This sleeve turns with a turbocharger's shaft at 200,000 rpm and has two jobs: to stop the rotor when 100 N of gas thrust pushes it toward the turbine, and to keep oil from the compressor.

It is clamped with 3 kN on a 4.185 mm shaft, between a collar with a 7 mm end face, the datum, and the compressor wheel at 7.17 mm. A fixed thrust bearing with an 8.2 mm bore faces it at −0.03 mm. A fixed deflector with an 11 mm hole lies from 1.77 to 2.37 mm. Beyond it is an oil room up to 3.3 mm, then a 10 mm seal bore from 4.7 to 6.7 mm, in which a split ring, 1 mm thick with a 0.7 mm wall, stands still at 5.57 mm. End play is 0.06 mm; 20,000 sleeves are needed a year.

A running face, a clamped length and a ring groove all need to stay true, so I turn the sleeve from 100Cr6, harden it and grind faces, bore and groove.

The disc at the datum end is 12.5 mm wide. Against the bearing it covers 70 mm² before oil grooves, or 1.4 MPa at 100 N. At 1.2 mm thick it stays 0.57 mm under the deflector, and it overlaps the deflector's hole, so oil thrown from its rim lands underneath.

What still creeps along the neck meets a groove 7.4 mm in diameter and 1.8 mm wide, whose edge throws it off ahead of the seal.

The neck is 9.5 mm, 0.25 mm clear of the seal bore all round. Its ring groove is 8.3 mm at the root and 1.06 mm wide; the extra 0.06 mm lets the rotor use its end play without pushing the ring. A chamfer at the wheel end helps the ring on.

The part in FreeCAD (millimetres):

```python
"""Flinger sleeve."""

import FreeCAD as App
import Part
from FreeCAD import Vector

FLOOR_Z = 61  # seat of the thrust bearing
SEAT_Z = 72.2  # seat of the compressor wheel
BORE_D = 10
BUSH_L = 6
BUSH_Z = (31.8, 52.2)
END_PLAY = 0.06
BUSH_GAP = 0.1  # to the shaft's shoulder, to the collar, and at the spacer
STEP_Z = BUSH_Z[1] + BUSH_L + BUSH_GAP
THRUST_T = 4
RUNNER_D = 12.5
COLLAR_T = FLOOR_Z - STEP_Z - END_PLAY / 2
COLLAR_L = COLLAR_T + THRUST_T + END_PLAY
FLINGER_Z = STEP_Z + COLLAR_L
FLINGER_L, FLINGER_T = SEAT_Z - FLINGER_Z, 1.2
LAND_D = 9.5
RING_T = 1
RING_GROOVE_D = 8.3
RING_GROOVE_W = RING_T + END_PLAY
RING_Z = (24.2, 70.6)
THROWER_D, THROWER_W, THROWER_Z = 7.4, 1.8, (27.2, 67.3)  # oil-throwing grooves
STEM_BORE = 4.2
FLINGER = [(LAND_D / 2 - 0.4, FLINGER_L), (LAND_D / 2, FLINGER_L - 0.5), (LAND_D / 2, FLINGER_T), (RUNNER_D / 2, FLINGER_T), (RUNNER_D / 2, 0)]


def turned(outline, inner):
    """The solid of revolution between an outline and the radius inner."""
    points = [*outline, (inner, outline[-1][1]), (inner, outline[0][1]), outline[0]]
    profile = Part.Face(Part.makePolygon([Vector(r, 0, z) for r, z in points]))
    return profile.revolve(Vector(0, 0, 0), Vector(0, 0, 1), 360)


def groove(d0, d1, z, width):
    """A ring between two diameters, from z upward."""
    base = Vector(0, 0, z)
    return Part.makeCylinder(d1 / 2, width, base).cut(Part.makeCylinder(d0 / 2, width, base))


result = (
    turned(FLINGER, STEM_BORE / 2)
    .cut(groove(RING_GROOVE_D, BORE_D, RING_Z[1] - FLINGER_Z - RING_GROOVE_W / 2, RING_GROOVE_W))
    .cut(groove(THROWER_D, BORE_D, THROWER_Z[1] - FLINGER_Z, THROWER_W))
)
Part.show(result)
```
